Two driven wheels throw the balls of a table tennis launcher, and each needs a tyre: 6,000 a year.

The tyre is bonded to a nylon hub 18 mm wide, whose diameter rises from 51.6 mm on one side to 52 on the other. The wheels' axes are 134 mm apart, and 40 mm balls of 2.7 g pass midway between them. The tyre has to grip a ball without marking or crushing it, and bring it to 20 m/s with spin in a single pass.

Wheels run at up to 6,400 rpm in play and can reach 9,000 idle. The nearest fixed edge, on the ball's tube, is 50.9 mm from the wheel's axis, and the guard is at 52. The tyre may touch neither. Indoors; dust from balls and floor.

A solid rubber tyre would grip, but it would press hard on a thin ball and load the motor's shaft with its weight. Closed-cell foam rubber of about 300 kg/m³ gives way and is light. It is pressed to shape in a mould that parts at the crown.

At 97 mm diameter the two tyres leave 134 - 97 = 37 mm, so each side of the ball sinks in by 1.5 mm. The foam is 22.5 mm deep, enough to do that softly. The tread is 18 mm wide like the hub, 0.2 mm higher in the middle, with edges rounded to 1.5 mm. The bore follows the hub's taper with 0.03 mm for the bond.

Speed limits the softness. With a modulus of 1 MPa, I estimate 2.3 mm of growth in radius at 9,000 rpm, to 50.8 mm. With the tube's edge at 50.9 mm that would leave 0.1 mm, and a foam moulding of this size easily varies by 0.3 mm in radius, so the tyre could rub on the tube at idle speed. I therefore ask the tube's designer to make its opening for each wheel 2 mm longer at the outlet end; the edge then lies 52.0 mm from the axis, as far as the guard, and leaves 1.2 mm, or 0.9 mm if the moulding is 0.3 mm over size. The tyre is drawn for that tube, and must not be made before the tube is changed: in the present one it can rub at idle speed. Softer foam is still ruled out and the growth must be measured.

The model, in build123d:

```python
"""Wheel tyre. Closed-cell foam rubber, 300 kg/m3 and 1 MPa at least: it grows 2.3 at idle speed, and the ball's tube, with its openings made 2 longer, leaves it 3.5."""

from math import atan2, copysign, cos, tan
from build123d import *

WHEEL_D = 97
WHEEL_W = 18
HUB_D = 52


def outline(corners, grow=0.0):
    """A closed wire through corners (x, y) or (x, y, radius), moved outward by grow."""
    spots = [Vector(c[0], c[1]) for c in corners]
    hand = copysign(1, sum(a.cross(b).Z for a, b in zip(spots, spots[1:] + spots[:1])))
    turns = []
    for k, corner in enumerate(corners):
        come, go = (spots[k] - spots[k - 1]).normalized(), (spots[(k + 1) % len(spots)] - spots[k]).normalized()
        angle = atan2(come.cross(go).Z, come.dot(go))
        out = Vector(come.Y + go.Y, -come.X - go.X).normalized() * hand
        tip = spots[k] + out * (grow / cos(angle / 2))
        way = copysign(1, angle * hand)
        r = max(corner[2] + grow * way, 0.2) if len(corner) > 2 and corner[2] else 0
        leg = r * abs(tan(angle / 2))
        turns.append((tip - come * leg, tip - out * (way * r * (1 / cos(angle / 2) - 1)), tip + go * leg, r))
    edges = []
    for (start, middle, end, r), following in zip(turns, turns[1:] + turns[:1]):
        if r:
            edges.append(Edge.make_three_point_arc(start, middle, end))
        if (following[0] - end).length > 1e-6:
            edges.append(Edge.make_line(end, following[0]))
    return Wire(edges)


def turned(profile):
    """A solid of revolution about z from corners (radius, z)."""
    return Solid.revolve(Face(Plane.XZ * outline(profile)), 360, Axis.Z)


r, half = WHEEL_D / 2, WHEEL_W / 2
with BuildPart() as tyre:
    add(turned([(HUB_D / 2 - 0.17, -half), (r - 0.2, -half, 1.5), (r, 0), (r - 0.2, half, 1.5), (HUB_D / 2 + 0.03, half)]))

result = tyre.part
```
